Plastic covers on a robot arm are held from inside by small supports, five per robot and 10,000 a year. Each joins a cover's side wall to the machined metal face that the cover stands on.

Measure from the corner where the inside of the cover meets that face:
- an M5 tapped hole in the metal face, 17 mm inward;
- an M4 screw through the cover, 21 mm up. It comes from outside after the cover is on, so nobody can hold a nut.
- The cover wall is 3 mm thick and leans inward by 2°.
- The M5 cap screw, with an 8.5 mm head, is driven from straight above before the cover goes on.
- A 100 N pull by hand on the cover must not bend the support.

An angle folded from 4 mm steel does this with one laser cut and one bend. The upright leans 2°, so it lies flat against the cover instead of pulling the plastic out of shape.

The M4 thread is tapped in the upright itself. At 0.7 mm pitch, 4 mm of steel gives between five and six turns, and no nut is needed. Holes are drilled and tapped in a jig after folding, so the bend's scatter doesn't move them.

With a width of 20 mm, 100 N at 21 mm gives 2.1 N m on a section of 53 mm³, about 40 MPa against a yield of 235.

The foot is 24 mm long. Its 5.5 mm hole stands far enough from the 4 mm inside bend for the screw head to sit flat. The upright is 30 mm high, which leaves 9 mm of steel above the thread's centre.

CAD program (CadQuery, mm):

```python
"""Cover bracket."""

import math
import cadquery as cq

CLEAR = {3: 3.4, 4: 4.5, 5: 5.5, 6: 6.6, 8: 9, 10: 11, 12: 13.5, 16: 18}
DRAFT = 2


def polar(r, angle, at=(0, 0)):
    return at[0] + r * math.cos(math.radians(angle)), at[1] + r * math.sin(math.radians(angle))


BRACKET_W = 20
BRACKET_T = 4
BRACKET_H = 30
BRACKET_TAP = 21
BRACKET_FOOT = 24
FOOT_END = 7
COVER_SCREW = 4
tap_x, tap_z = polar(BRACKET_TAP, 90 + DRAFT)
normal_x, normal_z = polar(1, DRAFT)
BRACKET_FACE = cq.Plane(origin=(tap_x, 0, tap_z), xDir=(0, 1, 0), normal=(normal_x, 0, normal_z))
foot = BRACKET_FOOT
width = BRACKET_W

heel = BRACKET_T * math.tan(math.radians(45 + DRAFT / 2))
tip = polar(BRACKET_H, 90 + DRAFT)
angle = (
    cq.Workplane("XZ")
    .polyline([(-foot, 0), (0, 0), tip, polar(BRACKET_T, 180 + DRAFT, tip), (-heel, BRACKET_T), (-foot, BRACKET_T)])
    .close()
    .extrude(width / 2, both=True)
)
angle = angle.edges("|Y").edges(cq.selectors.NearestToPointSelector((-heel, 0, BRACKET_T))).fillet(BRACKET_T)
angle = angle.edges("|Y").edges(cq.selectors.NearestToPointSelector((0, 0, 0))).fillet(2 * BRACKET_T)

foot_hole = cq.Workplane("XY").center(FOOT_END - foot, 0).circle(CLEAR[5] / 2).extrude(BRACKET_T)
cover_hole = cq.Workplane(BRACKET_FACE).circle(COVER_SCREW / 2).extrude(-2 * BRACKET_T)

result = angle.cut(foot_hole).cut(cover_hole)
```
